The terminal box on a pump's motor needs a lid that keeps splashes (IP44) off its 230 V parts and carries the tail of a controller; 20,000 a year, for sheltered places outdoors. From the centre of the lid's rim, with x along the shaft, the base is 111 x 96 mm, has M5 threads at (49.5, ±42) and (-49.5, 0), and bears a foam gasket to be held at 2 mm; a capacitor's crown lies 21.5 mm up at y = -21 and must be pressed down through a 50 x 20 mm foam pad, 5.5 mm thick when fitted and centred at x = -1.5. The controller's floor, 2.5 mm thick, lies 46 mm up, with 5.5 mm screw holes at (-1.5, ±18) and a 25 mm hole at (-19.5, 0), through which a cable enters the box by an M16 x 1.5 gland, sealed under the floor by 6 mm foam.

The lid encloses mains parts, so it is moulded in flame-retardant PC-ABS, with walls of 2.5 mm.

Its top is 42 mm high. That leaves 4 mm under the controller's floor, which squeezes the 6 mm foam by a third. The gland sits on a neck 23 mm across that rises to 53 mm, 4.5 mm above the floor, so water lying there can't run into the box.

Two bosses reach up to 46 mm and carry the controller. Their screw holes are blind, because a through hole would be a leak.

At the three fixing screws the lid steps down to a flange 6 mm thick. Steel sleeves 8 mm long pass through 6.8 mm holes and stand on the base, so the screws stop with the gasket at 2 mm and don't crush the plastic.

Inside, four ribs end 27 mm above the rim and press the pad on the capacitor. Low ribs along both sides give a grip.

The model, in FreeCAD:

```python
"""Terminal lid. Origin in the middle of its rim."""

import math
import FreeCAD as App
import Part
from FreeCAD import Vector

AXIS_H = 94
STUB_H = 196
BOX_X = -105.5
BOX_L = 111
BOX_W = 96
BOX_RIM = 82
LID_H = 42
LID_FLANGE = 6
RIM_GAP = 2
SLEEVE_D = 6.5
BOX_SCREWS = [(49.5, -42), (49.5, 42), (-49.5, 0)]
CAPACITOR_D = 45
CAPACITOR_AT = (-146, -21, 83)
CHIMNEY_X, CHIMNEY_D, CHIMNEY_H, TRAY_SCREWS = -125, 23, 11, [(-107, -18), (-107, 18)]
PAD_X = -107
PAD_FITTED = 5.5
WALL = 2.5
TAIL_Z = 28


def rounded(length, width, radius=0.0, inset=0.0, z=0.0):
    """A rectangle with round corners."""
    x, y = length / 2 - inset, width / 2 - inset
    if not radius:
        corners = [Vector(x, y, z), Vector(-x, y, z), Vector(-x, -y, z), Vector(x, -y, z)]
        return Part.makePolygon(corners + corners[:1])
    r = radius - inset
    arcs = []
    for k, (u, v) in enumerate([(x - r, y - r), (r - x, y - r), (r - x, r - y), (x - r, r - y)]):
        angles = [math.radians(90 * k + a) for a in (0, 45, 90)]
        arcs.append([Vector(u + r * math.cos(a), v + r * math.sin(a), z) for a in angles])
    edges = []
    for k in range(4):
        edges.append(Part.Arc(*arcs[k]).toShape())
        edges.append(Part.LineSegment(arcs[k][2], arcs[(k + 1) % 4][0]).toShape())
    return Part.Wire(edges)


def prism(length, width, z0, z1, draft, radius=0.0, inset=0.0, at=(0, 0)):
    """A rounded rectangle from z0 to z1, narrowing by the draft."""
    narrowing = abs(z1 - z0) * math.tan(math.radians(draft))
    start = rounded(length, width, radius, inset, z0)
    end = rounded(length, width, radius, inset + narrowing, z1)
    return Part.makeLoft([start, end], True, True).translated(Vector(at[0], at[1], 0))


def peg(d, z0, z1, draft=0.0, at=(0, 0)):
    """A round boss or hole, d across at z0, narrowing by the draft toward z1."""
    height = abs(z1 - z0)
    base, direction = Vector(at[0], at[1], z0), Vector(0, 0, z1 - z0)
    if not draft:
        return Part.makeCylinder(d / 2, height, base, direction)
    tip = d / 2 - height * math.tan(math.radians(draft))
    return Part.makeCone(d / 2, tip, height, base, direction)


CHIMNEY = (CHIMNEY_X - BOX_X, 0)


def lid_form(inset):
    top = LID_H - inset
    form = prism(BOX_L, BOX_W, 0, top, 2, radius=9, inset=inset + 0.8)
    form = form.makeFillet(4.5 - inset, [e for e in form.Edges if e.CenterOfMass.z > top - 0.01])
    pockets = [
        prism(22, 22 if y else 12, LID_H, 0 if inset else LID_FLANGE, 1, radius=5, inset=-inset, at=(x * 1.1, y * 1.12))
        for x, y in BOX_SCREWS
    ]
    return form.cut(pockets)


can_top = CAPACITOR_AT[2] + CAPACITOR_D / 2 - BOX_RIM - RIM_GAP
tray = STUB_H + TAIL_Z - AXIS_H - BOX_RIM - RIM_GAP

flange = prism(BOX_L, BOX_W, 0, LID_FLANGE, 1, radius=4)

# grip ribs
side = Part.Face(Part.makePolygon([
    Vector(-2, -47.7, LID_FLANGE),
    Vector(-2, 47.7, LID_FLANGE),
    Vector(-2, 46.8, LID_H - 1),
    Vector(-2, -46.8, LID_H - 1),
    Vector(-2, -47.7, LID_FLANGE),
])).extrude(Vector(4, 0, 0))
side = side.makeFillet(3, [e for e in side.Edges if e.CenterOfMass.z > LID_H - 1.01 and abs(e.CenterOfMass.y) > 40])
rib = prism(2.8, BOX_W, LID_FLANGE, LID_H - 1, 0.6).common(side)
grip = [rib.translated(Vector(3.8 * (i - 10), 0, 0)) for i in range(21)]

chimney = peg(CHIMNEY_D, LID_H, LID_H + CHIMNEY_H, 1, at=CHIMNEY)
lid = lid_form(0).fuse([flange] + grip + [chimney]).removeSplitter()
lid = lid.cut(lid_form(WALL))
lid = lid.cut(peg(16, LID_H - 4, LID_H + CHIMNEY_H, at=CHIMNEY))  # M16 x 1.5 for the cable's gland

added = []
for along in (-21, -9, 9, 21):  # ribs press the foam on the capacitor
    added.append(prism(2, 20, LID_H - WALL, can_top + PAD_FITTED, 0.6, at=(PAD_X - BOX_X + along, CAPACITOR_AT[1])))
holes = []
for x, y in TRAY_SCREWS:  # blind bosses carry the controller's tail
    at = (x - BOX_X, y)
    added.append(peg(10, LID_H - 1, tray, 1, at=at))
    added.append(peg(9, LID_H - 1, tray - 13.5, 1, at=at))
    holes.append(peg(3.5, tray, tray - 11.5, 0.6, at=at))
for at in BOX_SCREWS:
    holes.append(peg(SLEEVE_D + 0.3, LID_FLANGE, 0, 0.6, at=at))

result = lid.fuse(added).cut(holes).removeSplitter()
Part.show(result)
```
